Near each end of its travel a robot carriage must trip a limit switch by pressing down a roller. Design the piece on the carriage that does it.

Datum: the carriage plate's underside and its end edge. The switch's lever pivots 83.6 below the underside. It stands upright, 52 long, with a roller 18 in diameter and 8 wide. When the carriage meets its buffers, the pivot is 135 inboard of the plate's edge.

The switch must trip 200 before that point, at about 30° of lever. It must stay pressed until the buffers have given way by 55. In normal running the carriage stops 240 before the buffers and mustn't touch the roller. The lever may turn 70°.

The roller's centre runs 314 from the track's centreline, and the end opening's side is at 325. Speed 1 m/s, dusty. 80 a year.

The trip point lies well outside the carriage, so the cam has to be a long nose. I make it a bar of 30 × 40, 300 long, that stands 105 out of the plate's edge.

Its end has a 30° ramp that rises 20 over 35. The ramp first touches the roller 238 before the buffers, just after the normal stop, and turns the lever to 30° at 200. The flat behind holds it at 48°, within its 70. With the buffers pressed by 55 the roller is 256 from the nose, so 44 of flat remain.

The cam's centre is 306 from the track's centreline. That covers the roller's full width, except where it crosses the two screws' counterbores: there the outer 4 of its 8 stay on the flat and hold it down. It leaves 4 to the opening's side.

C45 suits a surface that a roller rubs over. Bright flat bar is sawn, and the ramp is milled with the bar tilted. Two M8 screws go up into the plate from counterbored holes, so no head meets the roller. The cam is blackened.

The part in FreeCAD (millimetres):

```python
"""Switch cam, drawn upside down: z = 0 lies against the carriage plate's underside and z points down. The nose is at y = 0 and the plate's edge at y = 105."""

import math
import FreeCAD as App
import Part
from FreeCAD import Vector

CLEAR = {5: 5.5, 6: 6.6, 8: 9, 10: 11, 12: 13.5, 16: 18, 20: 22, 24: 26}
M8_SINK_D = 15
M8_SINK = 9
CAM = (30, 300, 40)
CAM_RAMP = 30
CAM_RISE = 20
CAM_HOLES = [(0, 130), (0, 210)]


w, length, h = CAM
ramp = CAM_RISE / math.tan(math.radians(CAM_RAMP))
points = [(0, 0), (length, 0), (length, h), (ramp, h), (0, h - CAM_RISE)]
outline = Part.makePolygon([Vector(-w / 2, y, z) for y, z in points + points[:1]])
cam = Part.Face(outline).extrude(Vector(w, 0, 0))
for x, y in CAM_HOLES:
    cam = cam.cut(Part.makeCylinder(CLEAR[8] / 2, h + 2, Vector(x, y, -1)))
    cam = cam.cut(Part.makeCylinder(M8_SINK_D / 2, M8_SINK + 1, Vector(x, y, h - M8_SINK)))

result = cam
Part.show(result)
```
